A gearmotor turns this wheel, and the wheel drives a rubber track by friction. Measure z outward from the inboard edge of the track's rim.

The motor's shaft is 5.4 mm thick with flats 3.7 mm apart. It runs from z -5.5 to 3.5 and has a hole in its end for a 2.2 mm tapping screw. A ring round it on the gearbox ends at z -5.1. The body's wall lies from z -5.5 to -3 and has a 12 mm hole there.

The track is 16.8 mm wide, centred at z 8.5, and needs a 51 mm rim. Inside it has a V-ridge of 40 degrees, 5.2 mm wide at its root and 2 mm high. Its two runs pull with about 3 N each.

Stall torque is 0.08 N m, free speed 200 rpm. It works indoors, in dust. We need 6,000 a year, two for each robot.

The wheel has to grip a band that is only lightly stretched, and sit firmly on a short shaft. At 6,000 a year I mould it in ABS, all in one piece.

The rim is 17 mm wide, with a groove 5 mm wide and 3.2 mm deep. The ridge is 2 mm high and stays off the floor, so it wedges on its flanks and grips 1 / sin 20° = 2.9 times as well as a flat band.

A 9.5 mm boss reaches back through the wall's hole to z -4.5, 0.6 mm short of the gearbox's ring. This gives the flats 8 mm of length, and the stall torque presses on them with about 3 MPa on average. A 2 mm floor lies against the shaft's end, where the screw clamps it from a well in the hub.

A 2 mm web with 15 thin ribs on each face carries the rim. Walls have 1 degree of draft, and the hub's outside 2. The shaft's bore and the screw's hole are straight.

The part in CadQuery (millimetres):

```python
"""Drive sprocket."""

import math
import cadquery as cq

MAIN_Y = 53  # from the middle of the robot's body to the rim's inboard edge, where z = 0
SPROCKET_D, SPROCKET_W = 51, 17
POCKET_D = 41  # inside the rim
SPOKES, SPOKE_T, SPOKE_SUNK, SPOKE_CORNER_R = 15, 1.2, 0.3, 0.9
NOTCHES, NOTCH_R, NOTCH_WAIST_R = 8, 2, 1.2
GROOVE_W, GROOVE_DEPTH, WEDGE_ANGLE = 5, 3.2, 40  # the track's ridge wedges into it like a V-belt
WEDGE = math.tan(math.radians(WEDGE_ANGLE / 2))
WALL = 2
WEB_Z = 9
HUB_D, HUB_H = 17.5, 4.5
HUB_CORE_D = 14  # cored from the back
SOCKET_AF, SOCKET_DEPTH = 12, 7  # 12 mm wheel hexagon
DRIVE_BOSS_D, DRIVE_BOSS_H = 9.5, 4.5
DRIVE_SCREW_HOLE, DRIVE_WELL_D = 2.4, 5.6
DRAFT, ROOT_R = 1, 0.6  # draft of the walls, but not of the shaft's bore and the screw's hole; radius of inside corners
MOULDED_PLAY = 0.15  # of each shaft and hexagon in a sprocket
SOCKET_Z = SPROCKET_W + HUB_H - SOCKET_DEPTH
BOX_W = 100
SHEET = 2.5
MOTOR_SHAFT_D, MOTOR_FLATS, MOTOR_SHAFT_L = 5.4, 3.7, 9
CHAMFER = 0.3
LEAN = math.tan(math.radians(DRAFT))


def polar(radius, angle):
    return radius * math.cos(math.radians(angle)), radius * math.sin(math.radians(angle))


def half_section(*points):
    """An outline of (radius, z) points, to be revolved about Z; a third number rounds that corner."""
    outline = cq.Sketch().polygon([point[:2] for point in (*points, points[0])])
    for x, y, rounding in (point for point in points if len(point) == 3):
        outline = outline.vertices(cq.selectors.NearestToPointSelector((x, y, 0))).fillet(rounding).reset()
    return cq.Workplane("XZ").placeSketch(outline)


def spoke_pocket(inner, depth, shut):
    """The room between two spokes, along -x, from its mouth at z = 0 up to its floor; unless shut, it is open toward the axis."""
    half = 180 / SPOKES
    apex = -SPOKE_T / 2 / math.sin(math.radians(half))
    x, y = polar(POCKET_D, half)
    mouth = (
        cq.Sketch()
        .circle(POCKET_D / 2)
        .circle(inner, mode="s")
        .polygon([(apex, 0), (apex - x, y), (apex - x, -y), (apex, 0)], mode="i")
        .vertices(None if shut else "<X")
        .fillet(SPOKE_CORNER_R)
        .reset()
    )
    pocket = cq.Workplane("XY").placeSketch(mouth).extrude(depth, taper=DRAFT)
    return pocket.faces(">Z").edges(None if shut else "not >X").fillet(ROOT_R)


def sprocket_body(column):
    """Rim, web, hub and spokes round a column, given as (radius, z) points from the axis up to the socket's floor; z = 0 is the back face."""
    rim, pocket, hub, mid = SPROCKET_D / 2, POCKET_D / 2, HUB_D / 2, SPROCKET_W / 2
    land, spoke_top, top, under_floor = mid - GROOVE_W / 2, SPROCKET_W - SPOKE_SUNK, SPROCKET_W + HUB_H, SOCKET_Z - WALL
    groove_floor, hub_foot, core = GROOVE_W / 2 - GROOVE_DEPTH * WEDGE, hub + 2 * (top - spoke_top) * LEAN, HUB_CORE_D / 2
    sprocket = half_section(
        *column,
        (core - under_floor * LEAN, under_floor, ROOT_R), (core, SPOKE_SUNK), (pocket, SPOKE_SUNK), (pocket + SPOKE_SUNK, 0),
        (rim - land * LEAN, 0), (rim, land), (rim - GROOVE_DEPTH, mid - groove_floor),
        (rim - GROOVE_DEPTH, mid + groove_floor), (rim, SPROCKET_W - land), (rim - land * LEAN, SPROCKET_W),
        (pocket + SPOKE_SUNK, SPROCKET_W), (pocket, spoke_top), (hub_foot, spoke_top), (hub, top), (0, top),
    ).revolve()

    front = (
        spoke_pocket(hub_foot, spoke_top - WEB_Z - WALL, True)
        .rotate((0, 0, 0), (1, 0, 0), 180)
        .translate((0, 0, spoke_top))
    )
    back = spoke_pocket(core - 0.4, WEB_Z - SPOKE_SUNK, False).translate((0, 0, SPOKE_SUNK))
    for cutter in (front, back):
        for i in range(SPOKES):
            sprocket = sprocket.cut(cutter.rotate((0, 0, 0), (0, 0, 1), i * 360 / SPOKES))

    notch = half_section(
        (0, 0), (NOTCH_R, 0), (NOTCH_WAIST_R, mid), (NOTCH_R, SPROCKET_W), (0, SPROCKET_W)
    ).revolve().translate((rim, 0, 0))
    for i in range(NOTCHES):
        sprocket = sprocket.cut(notch.rotate((0, 0, 0), (0, 0, 1), (i + 0.5) * 360 / NOTCHES))

    socket = (
        cq.Workplane("XY", origin=(0, 0, SOCKET_Z))
        .polygon(6, (SOCKET_AF + MOULDED_PLAY) / math.cos(math.radians(30)))
        .extrude(SOCKET_DEPTH, taper=-DRAFT)
    )
    return sprocket.cut(socket)


DRIVE_FLOOR_Z = BOX_W / 2 - SHEET + MOTOR_SHAFT_L - MAIN_Y  # the motor's shaft ends here

under_floor, well_floor = SOCKET_Z - WALL, DRIVE_FLOOR_Z + WALL
body = sprocket_body([(0, -DRIVE_BOSS_H), (DRIVE_BOSS_D / 2, -DRIVE_BOSS_H), (DRIVE_BOSS_D / 2 + (under_floor + DRIVE_BOSS_H) * LEAN, under_floor, ROOT_R)])
well = half_section(
    (0, 0), (DRIVE_SCREW_HOLE / 2, 0), (DRIVE_SCREW_HOLE / 2, well_floor), (DRIVE_WELL_D / 2, well_floor),
    (DRIVE_WELL_D / 2 + (SOCKET_Z - well_floor) * LEAN, SOCKET_Z), (0, SOCKET_Z),
).revolve()

# fits the TT motor's shaft, 5.4 with flats 3.7 apart
shaft = (
    cq.Sketch()
    .circle((MOTOR_SHAFT_D + MOULDED_PLAY) / 2)
    .rect(MOTOR_FLATS + MOULDED_PLAY, 2 * MOTOR_SHAFT_D, mode="i")
)
bore = (
    cq.Workplane("XY", origin=(0, 0, -DRIVE_BOSS_H))
    .placeSketch(shaft)
    .extrude(DRIVE_BOSS_H + DRIVE_FLOOR_Z)
)
sprocket = body.cut(well).cut(bore)
bore_rim = sprocket.faces("<Z").val().innerWires()[0].Edges()

result = sprocket.newObject(bore_rim).chamfer(CHAMFER)
```
